Between a hose arm and its hood sits a short link with two hinges, their axes crossed at 90° and 80 mm apart. It's to be built from two identical pieces, one per hinge, fixed to each other in the middle. Design that piece: 1,600 a year.

Each piece turns between two friction linings, 55 mm outside and 22 mm inside, whose faces are 20 mm apart. The pivot bolt is 8 mm. An 8 mm stop bolt stands in the cheeks 19 mm from the pivot, on the side away from the link's middle. The piece must let it travel 55° either way and then stop it. A 60 N pull on the hood puts up to 15 N m through the link. Air flows past it, so keep it compact.

Two flat pieces crossed at right angles can lock into each other like halved timber, so that is how they meet. Each is cut from 20 mm 6061-T6 plate, which fills the gap between the linings, and every feature is a straight cut through the plate.

The piece runs 47 mm from its pivot, 7 mm past the link's middle. A slot 20.4 mm wide and 7 mm deep in that end takes the other piece. The slots set the right angle and the 80 mm, but with 0.2 mm of play on each side they don't hold the link stiff, so the weld carries the bending. It needs a 3 mm fillet across the end of all four prongs, where they meet the other piece. At 15 N m, two opposite seams 20 mm apart take 750 N each, which is about 18 MPa in a throat of 20 x 2.1 mm and light work for welded 6061. The shank is 42 mm wide, which leaves a 10.8 mm prong on each side of the slot. At 15 N m across the plate, the prongs see about 10 MPa.

The head is 55 mm round, to match the linings. A notch of 67° either side gives the stop bolt its 55° plus its own radius. The pivot hole is 8.2 mm.

The model, in CadQuery:

```python
"""Wrist tongue. Two of these, halved into each other at right angles, make the wrist"""

import math
import cadquery as cq

tongue_t = 20
wrist_l = 80
wrist = dict(disc=55, bore=22, bolt=8, stop=19, first=-10, last=100, spring=(20, 8.2, 1, 1.25))
stop_d = 8


def polar(radius, angle):
    return radius * math.cos(math.radians(angle)), radius * math.sin(math.radians(angle))


def tongue(joint, length, breadth):
    """The turning half of a joint. The stop bolt runs in the notch of its head"""
    swing = (joint["last"] - joint["first"]) / 2 + math.degrees(math.asin(stop_d / 2 / joint["stop"]))
    notch = (
        cq.Workplane("XY")
        .polyline([(0, 0)] + [polar(joint["disc"], 180 + k * swing) for k in (-1, 0, 1)])
        .close()
        .extrude(tongue_t / 2, both=True)
    )
    hub = cq.Workplane("XY").circle(joint["stop"] - stop_d / 2 - 0.6).extrude(tongue_t / 2, both=True)
    blade = cq.Workplane("XY", origin=(joint["stop"] / 2, 0, 0)).box(
        length - joint["stop"] / 2, breadth, tongue_t, centered=(False, True, True)
    )
    return (
        cq.Workplane("XY")
        .circle(joint["disc"] / 2)
        .extrude(tongue_t / 2, both=True)
        .cut(notch)
        .union(hub)
        .union(blade)
        .faces(">Z")
        .workplane(origin=(0, 0, 0))
        .hole(joint["bolt"] + 0.2)
    )


slot = cq.Workplane("XY", origin=(wrist_l / 2, 0, 0)).box(
    20, tongue_t + 0.4, tongue_t, centered=(False, True, True)
)

result = tongue(wrist, wrist_l / 2 + 7, 42).cut(slot)
```
